At the top of a micro helicopter's mast, this part drives the blade yoke and lets it rock by 12° each way, where it must also stop it; the peak torque is 11 mN m at up to 3,600 rpm, and 50,000 are needed a year. Heights count from the rocking axis, which lies along the blades: the 2 mm mast ends at −4.3 mm, with a flat 0.7 mm from its axis over the last 3 mm and a hole, square to that flat, for a 0.8 mm pin at −5.8 mm. The yoke rocks on two flanged bearings, 1x3x1 mm, whose flanges face inward 2.3 mm from the mast's axis, and its cross tube, 2.5 mm thick, lies at −1.6 mm. The part also turns a control ring, 7 mm across, by two 1.3 mm acetal studs, parallel to the rocking axis, at −14.7 mm while the ring tilts by 10°; links pass 5.1 mm from the axis.

One piece can do all three jobs, so I mould it in acetal, which holds small bearing seats to size. The ring's studs are acetal too, and dry acetal wears quickly on itself, so the slots must get a touch of silicone grease at assembly.

Two cheeks, 0.8 mm thick, hold the bearings 5.6 mm apart between centres, so the peak torque loads each with 11/5.6 = 2 N. Between the cheeks a flat saddle lies 3.4 mm below the axis, where the yoke's tube meets it at 12°. A flat in the bore takes the mast's torque, and a cross pin carries the lift.

Two legs reach down to the ring between its 3.5 mm radius and the links. Each has a slot of 1.35 mm for the 1.3 mm stud. The slots are open below, so the ring slides up into them, and long enough for the stud's 0.8 mm of travel each way.

The mould parts through the axis; two slides form bearing seats, cross hole and slots.

CAD program (CadQuery, mm):

```python
"""Hub. Its origin lies on the feathering axis. Its cheeks carry the yoke's bearings, its saddle stops the yoke, and its two slotted legs drive the swash ring."""

import math
import cadquery as cq

MAST_D = 2
MAST_Z = 14.6
MAST_LENGTH = 46
MAST_FLAT = 0.7
CROSS_PIN_D = 0.8
SNUG = 0.04
RIB_PRESS, RIB_ROOM = 0.09, 0.16  # crush ribs and the room between them
CLOSE = 0.05
LEAD_IN, FINE_LEAD_IN = 0.3, 0.15
SWASH_Z = 50.2
RING_STUD_D = 1.3
HEAD_Z = 64.9
FEATHER = 12
HEAD_BEARING, HEAD_BEARING_FLANGE = (1, 3, 1), (3.8, 0.3)  # F681: bore, outside, width; diameter and width of its flange
HUB_D, HUB_Z, HUB_PIN_Z, SADDLE = 4.4, 57.4, 59.1, 1.1
CHEEK_X = (2.6, 3.4)
CHEEK_D = 4.6
DRIVER_X, DRIVER_WIDTH, DRIVER_ARM, DRIVER_SLOT = (4.05, 4.85), 3, 1, (-1.4, 1.8)  # the slot's ends lie below and above the ring's studs
YOKE_ROOM = 0.2
FLYBAR_DROP = 1.6
FLYBAR_TUBE_D = 2.5


def mirrored(side):
    """The closed outline of a symmetric profile, from the points of its right side."""
    return side + [(-x, z) for x, z in side[::-1]]


def flatted(d, flat, z0, z1):
    """A round bore from z0 to z1 with a flat on the side of +X."""
    half = math.sqrt((d / 2) ** 2 - flat**2)
    return (
        cq.Workplane("XY", origin=(0, 0, z0))
        .moveTo(flat, -half)
        .threePointArc((-d / 2, 0), (flat, half))
        .close()
        .extrude(z1 - z0)
    )


def ribbed(d, length, z):
    """The bore along X for a pressed pin of diameter d: it crushes the flats, and the room between them spares the wall."""
    flats = cq.Workplane("XY", origin=(0, 0, z)).box(length, d - RIB_PRESS, d - RIB_PRESS)
    return (
        cq.Workplane("YZ", origin=(0, 0, z))
        .circle((d + RIB_ROOM) / 2)
        .extrude(length / 2, both=True)
        .intersect(flats)
    )


def lead_in(d, mouth, inward, size=LEAD_IN):
    """The chamfer at the mouth of a seat, as a body to cut away."""
    return cq.Workplane(obj=cq.Solid.makeCone(d / 2 + size, d / 2, size, cq.Vector(*mouth), cq.Vector(*inward)))


foot, turn, studs = HUB_Z - HEAD_Z, math.radians(FEATHER), SWASH_Z - HEAD_Z
saddle = -(FLYBAR_DROP + FLYBAR_TUBE_D / 2) / math.cos(turn) - HUB_D / 2 * math.tan(turn)
under_flange, slot = -HEAD_BEARING_FLANGE[0] / 2 - YOKE_ROOM, (RING_STUD_D + CLOSE) / 2

hub = cq.Workplane("XY", origin=(0, 0, foot)).circle(HUB_D / 2).extrude(saddle - foot)

# saddle and cheeks
side = [
    (CHEEK_X[1] - SADDLE, saddle - SADDLE),
    (CHEEK_X[1], saddle),
    (CHEEK_X[1], 0),
    (CHEEK_X[0], 0),
    (CHEEK_X[0], under_flange),
    (CHEEK_X[0] - SADDLE, saddle),
]
hub = hub.union(cq.Workplane("XZ").polyline(mirrored(side)).close().extrude(HUB_D / 2, both=True))
for x in (CHEEK_X[0], -CHEEK_X[1]):
    hub = hub.union(cq.Workplane("YZ", origin=(x, 0, 0)).circle(CHEEK_D / 2).extrude(CHEEK_X[1] - CHEEK_X[0]))

# legs
side = [
    (DRIVER_X[0], foot),
    (DRIVER_X[0], studs + DRIVER_SLOT[0]),
    (DRIVER_X[1], studs + DRIVER_SLOT[0]),
    (DRIVER_X[1], foot + DRIVER_ARM),
]
legs = cq.Workplane("XZ").polyline(mirrored(side)).close().extrude(DRIVER_WIDTH / 2, both=True)
legs = legs.edges("|Y").edges(">>Z[-2]").fillet(0.3)
legs = legs.edges("|Y").edges(">Z").fillet(1)
hub = hub.union(legs)

# their slots
side = [
    (slot + LEAD_IN, studs + DRIVER_SLOT[0]),
    (slot, studs + DRIVER_SLOT[0] + LEAD_IN),
    (slot, studs + DRIVER_SLOT[1]),
]
hub = hub.cut(cq.Workplane("YZ").polyline(mirrored(side)).close().extrude(DRIVER_X[1], both=True))

# seats of the two F681 bearings
hub = hub.cut(cq.Workplane("YZ").circle((HEAD_BEARING[1] - SNUG) / 2).extrude(CHEEK_X[1], both=True))
for way in (1, -1):
    hub = hub.cut(lead_in(HEAD_BEARING[1] - SNUG, (way * CHEEK_X[0], 0, 0), (way, 0, 0), FINE_LEAD_IN / 2))

# seat of the mast and bore of its cross pin
top = MAST_Z + MAST_LENGTH - HEAD_Z
hub = (
    hub.cut(flatted(MAST_D - SNUG, MAST_FLAT - SNUG / 2, foot, top))
    .cut(lead_in(MAST_D - SNUG, (0, 0, foot), (0, 0, 1)))
    .cut(cq.Workplane("XY", origin=(0, 0, foot)).circle((MAST_D - SNUG) / 2).extrude(LEAD_IN))
    .cut(ribbed(CROSS_PIN_D, HUB_D, HUB_PIN_Z - HEAD_Z))
)

result = hub
```
